A drone's battery slides in from the tail and must plug itself in. Design the bay that receives it. Datum: y to the nose, z from the floor, in mm.

- Battery: 0.7 kg, 74.4 wide, z 69.55 to 129.55, its front at y 20 when home. In the bay it stands on four runners, 2 wide and 6 high, at x ±19 and ±36.2; between them only its barb hangs below z 72.5. Its latch has a barb 18 wide that faces aft at y −92 and reaches down to z 69.8. Allow 5 g.
- Frame: a trough with its floor at z 67.5 and walls at x ±39.5; M3 screws in its flanges, z 107, at (±46.5, −50 and 10). On its floor stand the heads of the rear yoke's four M3 screws, 5.7 wide and 1.65 high, at (±31.5, −93 and −56).
- Socket: body 25.6 × 11.6, centred at x 0, z 100.8, on two screws at x ±19 from the front; it must float 0.8 each way.
- Foam: side and roof pads 1.5 thick, squeezed by a third; two 4 thick pieces that push the battery aft.
- On top: a controller board on a 30.5 square, centred at y 3. In front: a radio, on screws at x ±14, z 120.

Cells need air. Sixty a year.

The bay is a long tunnel with recesses, bosses and a catch inside, which suits powder-printed PA12 and no mould.

Its walls are 1.5 mm and stand 0.4 mm from the battery and 0.4 mm from the frame. The roof leaves 0.6 mm. Recesses hold the foam, which takes up that play. Over the first 5 mm the mouth flares by 0.7 mm at sides and roof and 1.2 mm at the floor, so the battery finds its way in.

The catch stands 2.7 mm above a 2 mm floor, and the barb takes 2.4 mm of it. At 5 g the battery pulls 34 N, which is 0.5 MPa over the catch's 18 × 4 mm root. The end wall at y 20.5 lets the battery go 0.5 mm past home, so that the latch can drop.

The socket's window is 27.2 × 13.2 mm, for 0.8 mm of float all round. Windows in walls, floor and roof let air to the cells and save mass. Four posts on the roof carry the board.

CAD program (CadQuery, mm):

```python
"""Battery guide. A tunnel with a flared mouth; it carries the pack's catch, the floating socket, the radio and the flight controller"""

import math
import cadquery as cq

WAIST_Z = 66  # underside of the frame
SEAM_Z = 107  # top of the frame
WALL = 1.5  # sintered shells
CLEAR = 0.5  # between a sintered or bent piece and what it passes
FRAME_T = 1.5
FLOOR_Z = WAIST_Z + FRAME_T
FLANGE_SCREW_X = 46.5
GUIDE_SCREWS = [(s * FLANGE_SCREW_X, y) for s in (-1, 1) for y in (-50, 10)]
REAR_YOKE_SCREWS = [(s * 31.5, y) for s in (-1, 1) for y in (-93, -56)]
CLEAR_M3 = 3.4
PILOT_D = 1.8
FOOT_T = 2.5  # ears and feet that the flange screws clamp
CELL_PITCH = 23
HOLDER_X = 19
HOLDER_EDGE = 12.2
GUIDE_FLOOR_T = 2
GUIDE_PLAY = 0.4
ROOF_PLAY = 0.6
GUIDE_REAR_Y = -98
GUIDE_END_T = 2
GUIDE_FLARE = (5, 0.7, 1.2)  # the mouth's flare: its length, then how far it opens at sides and roof, and at the floor
BATTERY_HALF = 37.2
BATTERY_FRONT = 20
BATTERY_H = 60
RUNNER_H = 6
BATTERY_Z = FLOOR_Z + GUIDE_FLOOR_T + 0.05
BATTERY_TOP, HOLDER_Z = BATTERY_Z + BATTERY_H, BATTERY_Z + RUNNER_H + WALL + 0.05
CELL_ZS = [HOLDER_Z + HOLDER_EDGE + k * CELL_PITCH for k in range(2)]
LATCH_W = 18
LATCH_BARB_Y = -92
CATCH_L = 4
CATCH_H = 2.7
PLUG_Z = sum(CELL_ZS) / 2
PLUG_SIZE = (22, 8)
GUIDE_HALF, GUIDE_TOP, OVERTRAVEL = BATTERY_HALF + GUIDE_PLAY + WALL, BATTERY_TOP + ROOF_PLAY + WALL, 0.5
GUIDE_END_Y = BATTERY_FRONT + OVERTRAVEL
GUIDE_FRONT = GUIDE_END_Y + GUIDE_END_T
SOCKET_WALL = 1.8
SOCKET_FLOAT = 0.8
SOCKET_SCREWS = [(-19, PLUG_Z), (19, PLUG_Z)]
SOCKET_BOSS = 3.5
SOCKET_GROMMET = (10, 7, 2, 2)
SOCKET_SEAT = GUIDE_FRONT + SOCKET_BOSS
PACK_PAD, PACK_PAD_GAP, SIDE_PAD_YS, ROOF_PAD_YS = (14, 8, 1.5), 1, (-82, 5), (-87, -13)  # foam, squeezed by a third
BUFFER, BUFFER_GAP, BUFFERS = (14, 10, 4), 2.8, [(-26, 84), (26, 84)]  # foam that holds the pack back against its catch
STACK = 30.5
STACK_HOLES = [(x * STACK / 2, y * STACK / 2) for x in (-1, 1) for y in (-1, 1)]
FC_Y = 3
FC_POST_H = 4
RADIO_Z, RADIO_SCREW_X, RADIO_BOSS = 120, 14, 4


def block(xs, ys, zs):
    """A box between two values on each axis."""
    size = [abs(b - a) for a, b in (xs, ys, zs)]
    return cq.Workplane("XY").box(*size, centered=False).translate((min(xs), min(ys), min(zs)))


def posts(points, d, z0, z1, plane="XY"):
    """Bosses, or holes, from z0 to z1 above a plane."""
    return cq.Workplane(plane).workplane(offset=z0).pushPoints(points).circle(d / 2).extrude(z1 - z0)


def windows(points, w, l, radius, z0, z1):
    """Rounded rectangular openings, from z0 to z1."""
    return (
        cq.Workplane("XY", origin=(0, 0, z0))
        .pushPoints(points)
        .rect(w, l)
        .extrude(z1 - z0)
        .edges("|Z")
        .fillet(radius)
    )


def moved(points, dy):
    return [(x, y + dy) for x, y in points]


FACING_NOSE = cq.Plane((0, 0, 0), (-1, 0, 0), (0, 1, 0))  # its y is up


def pad_places():
    """Where the foam pads lie in the guide's walls and roof; z runs from each one's back toward the pack."""
    walls = [
        cq.Plane((side * (BATTERY_HALF + PACK_PAD_GAP), y, PLUG_Z), (0, 1, 0), (-side, 0, 0))
        for side in (1, -1)
        for y in SIDE_PAD_YS
    ]
    roof = [cq.Plane((0, y, BATTERY_TOP + PACK_PAD_GAP), (1, 0, 0), (0, 0, -1)) for y in ROOF_PAD_YS]
    return walls + roof


def buffer_places():
    return [cq.Plane((x, BATTERY_FRONT + BUFFER_GAP, z), (1, 0, 0), (0, -1, 0)) for x, z in BUFFERS]


inner, floor, roof = GUIDE_HALF - WALL, FLOOR_Z + GUIDE_FLOOR_T, GUIDE_TOP - WALL
length, out, down = GUIDE_FLARE

guide = (
    block((-GUIDE_HALF, GUIDE_HALF), (GUIDE_REAR_Y, GUIDE_FRONT), (FLOOR_Z, GUIDE_TOP))
    .edges("|Y")
    .fillet(1)
    .cut(block((-inner, inner), (-110, GUIDE_END_Y), (floor, roof)))
)
flare = (
    cq.Workplane("XZ", origin=(0, GUIDE_REAR_Y, 0))
    .moveTo(0, (floor - down + roof + out) / 2)
    .rect(2 * (inner + out), roof + out - floor + down)
    .workplane(offset=-length)
    .moveTo(0, (floor + roof) / 2)
    .rect(2 * inner, roof - floor)
    .loft()
)
guide = guide.cut(flare)

face, top = LATCH_BARB_Y - 0.05, floor + CATCH_H
catch = (
    block((-LATCH_W / 2, LATCH_W / 2), (face - CATCH_L, face), (FLOOR_Z, top))
    .edges("|X and >Z and <Y")
    .fillet(1.2)
)
guide = guide.union(catch)

side_windows = (
    cq.Workplane("YZ", origin=(-50, 0, 0))
    .pushPoints([(y, z) for y in (-68, -35, -2) for z in (85, 119)])
    .rect(26, 17)
    .extrude(100)
    .edges("|X")
    .fillet(4)
)
yoke_slots = (
    cq.Workplane("XY", origin=(0, 0, FLOOR_Z))
    .pushPoints(moved(REAR_YOKE_SCREWS, -1))
    .slot2D(2 + 6.6, 6.6, 90)
    .extrude(GUIDE_FLOOR_T)
)
guide = (
    guide.cut(side_windows)
    .cut(windows([(0, -35)], 2 * (HOLDER_X - 3), 94, 6, FLOOR_Z, floor))
    .cut(windows([(-27.5, -20), (27.5, -20)], 11, 56, 4, FLOOR_Z, floor))
    .cut(yoke_slots)
    .cut(windows([(0, -50)], 62, 60, 5, roof, GUIDE_TOP))
    .cut(windows([(0, FC_Y)], 62, 20, 5, roof, GUIDE_TOP))
)

for place in buffer_places():
    guide = guide.union(
        cq.Workplane(place).workplane(offset=-1).rect(BUFFER[0] + 3, BUFFER[1] + 3).extrude(GUIDE_END_T)
    )
for places, (w, l, h) in ((pad_places(), PACK_PAD), (buffer_places(), BUFFER)):  # a recess for each piece of foam
    for place in places:
        guide = guide.cut(cq.Workplane(place).rect(w + 2 * CLEAR, l + 2 * CLEAR).extrude(h))

guide = guide.union(posts(GUIDE_SCREWS, 8, SEAM_Z, SEAM_Z + FOOT_T))
for x, y in GUIDE_SCREWS:
    guide = guide.union(block((x, math.copysign(inner + 0.5, x)), (y - 4, y + 4), (SEAM_Z, SEAM_Z + FOOT_T)))
guide = (
    guide.cut(posts(GUIDE_SCREWS, CLEAR_M3, SEAM_Z, SEAM_Z + FOOT_T))
    .union(posts(moved(STACK_HOLES, FC_Y), 7.4, GUIDE_TOP - 1, GUIDE_TOP + FC_POST_H))
    .cut(posts(moved(STACK_HOLES, FC_Y), 4, roof, GUIDE_TOP + FC_POST_H))
)

# a window that the socket floats in, and bosses for its screws and the radio's
w, h = (v / 2 + SOCKET_WALL + SOCKET_FLOAT for v in PLUG_SIZE)
guide = guide.cut(block((-w, w), (GUIDE_END_Y, GUIDE_FRONT), (PLUG_Z - h, PLUG_Z + h)))
for points, d, hole, top in (
    (SOCKET_SCREWS, SOCKET_GROMMET[0], 4, SOCKET_SEAT),
    ([(-RADIO_SCREW_X, RADIO_Z), (RADIO_SCREW_X, RADIO_Z)], 5.5, PILOT_D, GUIDE_FRONT + RADIO_BOSS),
):
    guide = guide.union(posts(points, d, GUIDE_FRONT, top, FACING_NOSE))
    guide = guide.cut(posts(points, hole, GUIDE_END_Y, top, FACING_NOSE))

result = guide
```
